A signal tower and a satellite antenna stand on a hood roof of 1.5 mm aluminium, which is too limp for them. Stiffen it from below. Distances run forward from the hood's rear face, on the centreline.

The flat roof ends in a bend at 0 and another at 305 mm. The tower stands at 212 mm: 297 mm high, four M4 screws on a 54 mm circle at 45°, with its lead through the middle. Someone may push its top with 100 N. The antenna stands at 45 mm. It has a 5/8-11 socket, 24 mm deep, and is screwed from below. Its cable passes the roof 54 mm to the right of it, in a rubber grommet with a 31 mm flange under the sheet.

The hood is lifted off by hand, so keep it light. 100 a year.

A push at the tower's top makes 100 × 0.297 = 30 N m on a foot that is only 70 mm wide. Folding a channel under the roof would put walls in the way of screws and leads. A flat doubler does without them.

It is 3 mm 5052, which can be welded to the aluminium roof and stays light. Counting the two sheets separately, bending stiffness rises by (1.5³ + 3³) / 1.5³ = 9 times. The plate is 164 mm wide and 289 mm long, so it takes in both the tower and the antenna and ends 8 mm short of each bend.

All holes are laser-cut: four of 4.5 mm for the tower, 16.5 mm for its lead and for the antenna's screw, and 34 mm for the grommet, whose flange then lies flat against the roof. Through 4.5 mm of metal, a 1 inch antenna screw still reaches 21 mm into its socket.

CAD program (build123d, mm):

```python
"""Hood rib. Backs the roof under the tower and the antenna

Y runs rearward, with the hood's rear face at y = 1165; X runs to the left; z = 0 is the roof's underside."""

import math
from build123d import *

Z = Vector(0, 0, 1)
CUT = Mode.SUBTRACT
CLEAR = {3: 3.4, 4: 4.5, 5: 5.5, 6: 6.6, 8: 9, 10: 11}
RIVET_NUT = {5: (7, 10, 1, 12, 5.5, 5.6), 6: (9, 13, 1.5, 14, 6.5, 7.2)}  # blind rivet nuts: hole, head, its thickness, length under it, thread length, neck
RIVET_HEAD = RIVET_NUT[5][2]


def both(half):
    return (-half, half)


def about(centre, spots):
    return [(centre[0] + u, centre[1] + v) for u, v in spots]


def ring(circle, count, start=0, centre=(0, 0)):
    turns = [math.radians(start + 360 * k / count) for k in range(count)]
    return [(centre[0] + circle / 2 * math.cos(a), centre[1] + circle / 2 * math.sin(a)) for a in turns]


CAB_Y = (-102, 1134)
LEAD_WAY_D, PLUG_WAY_D = 16.5, 25  # the larger passes a TNC plug
HOOD_STANDOFF = 30
HOOD_BACK = CAB_Y[1] + RIVET_HEAD + HOOD_STANDOFF
HOOD_Z = (441, 1100)
HOOD_EDGE = ((703, HOOD_Z[0]), (639, 490), (860, HOOD_Z[1]))
HOOD_RIB_T = 3
REAR_TOWER = (0, 953)
REAR_ANTENNA = (0, 1120)
TOWER_SCREWS = ring(54, 4, 45)
ANTENNA_PLUG = 54


def plane(axis, level):
    return Plane.YZ.offset(level) if axis.X else Plane.XZ.offset(-level) if axis.Y else Plane.XY.offset(level)


def outline(where, corners):
    """A sketch through corners (u, v), or (u, v, radius) where they are rounded."""
    with BuildSketch(where) as sketch:
        with BuildLine():
            Polyline([c[:2] for c in corners], close=True)
        make_face()
        for u, v, radius in (c for c in corners if len(c) == 3 and c[2]):
            fillet(sketch.vertices().sort_by_distance((u, v, 0))[0], radius)
    return sketch.sketch


def prism(axis, span, corners, mode=Mode.ADD):
    extrude(outline(plane(axis, min(span)), corners), amount=max(span) - min(span), dir=axis, mode=mode)


def block(xs, ys, zs, mode=Mode.ADD, r=0, axis=Z):
    """A block between limits; r rounds its edges along the axis."""
    span, us, vs = (xs, ys, zs) if axis.X else (ys, xs, zs) if axis.Y else (zs, xs, ys)
    prism(axis, span, [(us[0], vs[0], r), (us[1], vs[0], r), (us[1], vs[1], r), (us[0], vs[1], r)], mode)


def rods(axis, span, d, spots=((0, 0),), mode=Mode.ADD):
    with BuildSketch(plane(axis, min(span))) as sketch:
        with Locations(*spots):
            Circle(d / 2)
    extrude(sketch.sketch, amount=max(span) - min(span), dir=axis, mode=mode)


def holes(axis, span, d, spots=((0, 0),)):
    rods(axis, span, d, spots, CUT)


zs = (-HOOD_RIB_T, 0)
with BuildPart() as rib:
    block(both(82), (HOOD_EDGE[2][0] + 8, HOOD_BACK - 8), zs, r=6)
    holes(Z, zs, CLEAR[4], about(REAR_TOWER, TOWER_SCREWS))
    holes(Z, zs, LEAD_WAY_D, [REAR_TOWER, REAR_ANTENNA])
    holes(Z, zs, PLUG_WAY_D + 9, [(-ANTENNA_PLUG, REAR_ANTENNA[1])])

result = rib.part
```
